- A cover for the right front corner of a floor-standing medical machine. It hides a chain drive and must come off for service by one person.
- Datum: machine centre line, floor, and the front plane of the steel frame behind.
- Frame: its side face is 638 from the centre line. M5 threads at heights 102.5, 1,965 and 2,582: in front at 240 and 580 from the centre line, and in the side 48 behind the front plane. Its upright corners are rounded by 6. Between heights 115 and 1,955 the front plane is open; a steel plate stands 83 behind it, out to 490 from the centre line.
- Next covers: a centre panel ends 196 from the centre line; a side panel begins 91 behind the front plane; the roof's underside is at 2,588. The cover may start 90 above the floor.
- A ring of 430 radius turns through the front plane, about an axis on the centre line at height 1,295. The chain runs 12.7 behind that plane, round a wheel of 485 radius on the same axis and down to its pinion.
- Seen by patients, wiped with disinfectant. Earthed through its screws. 20 a year.

This is a tall, light cover with one corner, so one sheet with one fold does it: DC01, 2 mm, laser-cut, folded and powder-coated. It weighs about 19 kg, which one person can lift off.

The front is 441 mm wide and starts 3 mm from the centre panel. The fold, 2 mm inside radius, turns it back along the frame's side and stops 3 mm short of the side panel. The return stiffens the 2,497 mm length and takes the side screws.

Round the turning ring I cut an arc of 436 mm radius, which leaves 6 mm all round. The chain runs onto its wheel some 40 mm away, and a gap of 12 mm would let a finger in: ISO 13857 asks for 100 mm behind a slot of 10 to 12 mm. Behind 6 mm, 10 mm is enough, and behind up to 8 mm, should the cover sit off centre, 20 mm. The centre panel's arc needs the same radius, which I ask of its designer.

The frame itself holds the sheet only at its three rows of screws. Over the 1,860 mm between the lower two, a push of about 100 N at the arc would twist it the 12.7 mm back onto the chain. So I ask the frame's designer for four posts on the plate behind, for the sheet to rest on, 20 mm thick and 83 mm long: two 280 mm from the centre line, at heights 750 and 1,750, and two at 450 mm, at heights 995 and 1,595. They stand about 30 mm clear of the chain. Beside the ring they leave 600 mm free. Twist grows with the free length, so the same push there moves the sheet 12.7 x 600 / 1,860 = 4 mm, or some 6 mm, as the sheet is narrowest there. The post at 1,750 holds the corner above the arc, which the others leave free.

Nine 5.5 mm holes match the frame's threads. The top edge stays 1 mm below the roof's underside, as room for the coats and the cutting tolerance. The top row is then only 5 mm below the edge, leaving about 2 mm of sheet, enough for a cover that carries only itself. Edges are broken by 0.3 mm before coating. The coat would insulate the sheet from its screws, so round the two front holes of the bottom row it is masked 9 mm across. Under each of these two heads a toothed washer, 10 mm across, covers the bare steel and bites into it, and the screws go into clean, dry threads, to earth the cover.

CAD program (OpenSCAD, mm):

```openscad
// Right front panel. x runs from the machine's centre line and z from the floor; the frame's front plane is y = 1612, and y runs to the rear.

$fn = 96;

ISOCENTRE = 1295;
CLEAR_5 = 5.5;
EDGE_BREAK = 0.3;  // cut edges that a hand meets are broken this far before they are coated

STAND_HALF = 640;
STAND_Y = 1610;
STAND_Z = [90, 2590];
SHEET = 2;
INNER_HALF = STAND_HALF - SHEET;
INNER_Y = STAND_Y + SHEET;
FOOT_THICK = 25;
SHELF_THICK = 20;
ROOF_THICK = 12;
SHELF_Z = 1955;
ROOF_Z = STAND_Z[1] - SHEET - ROOF_THICK;
RETURN_Y = 1700;
CENTRE_HALF = 196;
HUB_HOLE_R = 436;  // 6 round the turning ring, so that no finger reaches the chain
SEAM = 3;
ROOF_GAP = 1;  // under the roof, for the coats and the cutting tolerance
PANEL_LEVELS = [STAND_Z[0] + FOOT_THICK / 2, SHELF_Z + SHELF_THICK / 2, ROOF_Z + ROOF_THICK / 2];
FRONT_XS = [240, 580];
RETURN_SCREW_Y = 1660;

radius = SHEET;  // inside the bend
left = CENTRE_HALF + SEAM;
bottom = STAND_Z[0];
top = STAND_Z[1] - SHEET - ROOF_GAP;
bend = [INNER_HALF - radius, INNER_Y + radius];
eps = 0.01;

// The panel's outer contour, filled to the rear; inset moves only the two outer skins.
module contour(inset) {
    rest = EDGE_BREAK - inset;
    hull() {
        translate(bend) circle(r = radius + SHEET - inset);
        polygon([
            [left + rest, STAND_Y + inset],
            [left, STAND_Y + EDGE_BREAK],
            [left, RETURN_Y],
            [STAND_HALF - EDGE_BREAK, RETURN_Y],
            [STAND_HALF - inset, RETURN_Y - rest]
        ]);
    }
}

module block() {
    hull() {
        translate([0, 0, bottom])
            linear_extrude(top - bottom) contour(EDGE_BREAK);
        translate([0, 0, bottom + EDGE_BREAK])
            linear_extrude(top - bottom - 2 * EDGE_BREAK) contour(0);
    }
}

// The space behind the sheet, from z upward.
module space(z, h, r1, r2) {
    hull()
        for (x = [left - 10, bend[0]], y = [bend[1], RETURN_Y + 10])
            translate([x, y, z]) cylinder(h = h, r1 = r1, r2 = r2);
}

module inside() {
    wide = radius + EDGE_BREAK + eps;
    narrow = radius - eps;
    h = EDGE_BREAK + 2 * eps;

    space(bottom - 1, top - bottom + 2, radius, radius);
    space(bottom - eps, h, wide, narrow);
    space(top - EDGE_BREAK - eps, h, narrow, wide);

    // broken upright edges at the seam and at the return's end
    reach = EDGE_BREAK + eps;
    translate([0, 0, bottom - 1]) linear_extrude(top - bottom + 2) {
        polygon([
            [left - eps, INNER_Y - reach],
            [left + reach, INNER_Y + eps],
            [left - eps, INNER_Y + eps]
        ]);
        polygon([
            [INNER_HALF - eps, RETURN_Y - reach],
            [INNER_HALF + reach, RETURN_Y + eps],
            [INNER_HALF - eps, RETURN_Y + eps]
        ]);
    }
}

module hub_hole() {
    wide = HUB_HOLE_R + EDGE_BREAK + eps;
    narrow = HUB_HOLE_R - eps;
    h = EDGE_BREAK + 2 * eps;

    translate([0, STAND_Y, ISOCENTRE]) rotate([-90, 0, 0]) {
        translate([0, 0, -1])
            cylinder(h = SHEET + 2, r = HUB_HOLE_R, $fn = 720);
        translate([0, 0, -eps])
            cylinder(h = h, r1 = wide, r2 = narrow, $fn = 720);
        translate([0, 0, SHEET - EDGE_BREAK - eps])
            cylinder(h = h, r1 = narrow, r2 = wide, $fn = 720);
    }
}

module screw_hole() {
    translate([0, 0, -1]) cylinder(h = SHEET + 2, d = CLEAR_5);
}

difference() {
    block();
    inside();
    hub_hole();
    for (z = PANEL_LEVELS) {
        for (x = FRONT_XS)  // round the lowest two the coat is masked 9 across, to earth the panel
            translate([x, STAND_Y, z]) rotate([-90, 0, 0]) screw_hole();
        translate([STAND_HALF, RETURN_SCREW_Y, z]) rotate([0, -90, 0]) screw_hole();
    }
}
```
